Twenty fixed stub axles a year are needed for the arms of a boxing machine, one to a shoulder. Taking the outer end of the frame's 30 mm square, 2.5 mm wall bar as datum, the axle reaches into the bar, where M6 cross bolts lie 12 and 30 mm in; outside it carries two 20 x 42 x 12 ball bearings, whose outer rings turn, at 7 to 19 and 92 to 104 mm, with a spacer tube between their 27 mm inner rings, then a stop hub of 20 mm bore from 104 to 131 mm, driven by a 6 x 6 x 22 key centred at 117 mm and square to the bolts, and a 5 mm washer under an M12 locknut. Blows on the outstretched glove bend it with up to 100 N m, again and again, and an arm forced against its stop twists it with as much.

The bearings fix the seat at 20 mm, so material has to supply the strength. At the first bearing 100 N m gives 100,000/785 = 127 MPa, and the sharp step there more than doubles it at every blow. I therefore turn the axle from 42CrMo4 bar that is sold quenched and tempered, and black it afterwards. No heat treatment follows, so nothing warps.

A 24.6 mm spigot, 42 mm long, fills the bar's 25 mm bore and takes both bolts. A 28 mm collar rests on the bar's end, and a 25 mm step behind the bearing touches only its inner ring.

The seat is 19.99 mm, a sliding fit, because the inner rings stand still. It ends 0.5 mm short of the hub's face, so the nut clamps hub, rings and spacer against the step. The keyway is 3.5 mm deep. A 9.4 mm relief lets the M12 thread run out.

CAD program (FreeCAD, mm):

```python
"""Axle, along Z with its thread up. The bar's outer end, from which the brief measures, lies at z = -118."""

import FreeCAD as App
import Part
from FreeCAD import Vector

BAR = 30
BAR_END = -118
AXLE_BOLT_Z = (-130, -148)
AXLE_BOLT_HOLE = 6.2
AXLE_D, SPIGOT_D, SPIGOT_END, AXLE_COLLAR, AXLE_END = 20, 24.6, -160, 4, 34  # from bar that is sold quenched and tempered
AXLE_THREAD, THREAD_Z, RELIEF_D, RELIEF_W = 12, 12.5, 9.4, 3  # where the axle's M12 ends
BEARING_Z = (-111, -26)
ABUTMENT_D = 25
PARALLEL_KEY_B = 6  # width
PARALLEL_KEY_L = 22  # length over the round ends
KEY_DEPTH = 3.5
KEY_Z = -1


def turned(*outline):
    """A round piece from its half section, as radius and height."""
    points = [Vector(r, 0, z) for r, z in outline]
    section = Part.Face(Part.makePolygon(points + points[:1]))
    return section.revolve(Vector(0, 0, 0), Vector(0, 0, 1), 360)


def keyway(x, z, length, width, height):
    """A round-ended cutter along Z, whose floor lies at x and which rises along +X."""
    r = width / 2
    low, high = z - length / 2 + r, z + length / 2 - r
    a, b = Vector(x, -r, low), Vector(x, -r, high)
    c, d = Vector(x, r, high), Vector(x, r, low)
    outline = Part.Wire([
        Part.LineSegment(a, b).toShape(),
        Part.Arc(b, Vector(x, 0, high + r), c).toShape(),
        Part.LineSegment(c, d).toShape(),
        Part.Arc(d, Vector(x, 0, low - r), a).toShape(),
    ])
    return Part.Face(outline).extrude(Vector(height, 0, 0))


seat, collar, abutment, relief = AXLE_D / 2 - 0.005, BAR_END + AXLE_COLLAR, ABUTMENT_D / 2, RELIEF_D / 2  # g6 seats: the outer rings turn
blank = turned((0, SPIGOT_END), (SPIGOT_D / 2 - 1, SPIGOT_END), (SPIGOT_D / 2, SPIGOT_END + 1), (SPIGOT_D / 2, BAR_END), (BAR / 2 - 1, BAR_END), (BAR / 2 - 1, collar), (abutment, collar),
               (abutment, BEARING_Z[0]), (seat, BEARING_Z[0]), (seat, THREAD_Z - 1), (seat - 1, THREAD_Z), (relief, THREAD_Z), (relief, THREAD_Z + RELIEF_W),
               (AXLE_THREAD / 2, THREAD_Z + RELIEF_W), (AXLE_THREAD / 2, AXLE_END - 1), (AXLE_THREAD / 2 - 1, AXLE_END), (0, AXLE_END))
axle = blank.cut(keyway(AXLE_D / 2 - KEY_DEPTH, KEY_Z, PARALLEL_KEY_L, PARALLEL_KEY_B, PARALLEL_KEY_B))
for z in AXLE_BOLT_Z:
    axle = axle.cut(Part.makeCylinder(AXLE_BOLT_HOLE / 2, 2 * BAR, Vector(0, -BAR, z), Vector(0, 1, 0)))

result = axle
Part.show(result)
```
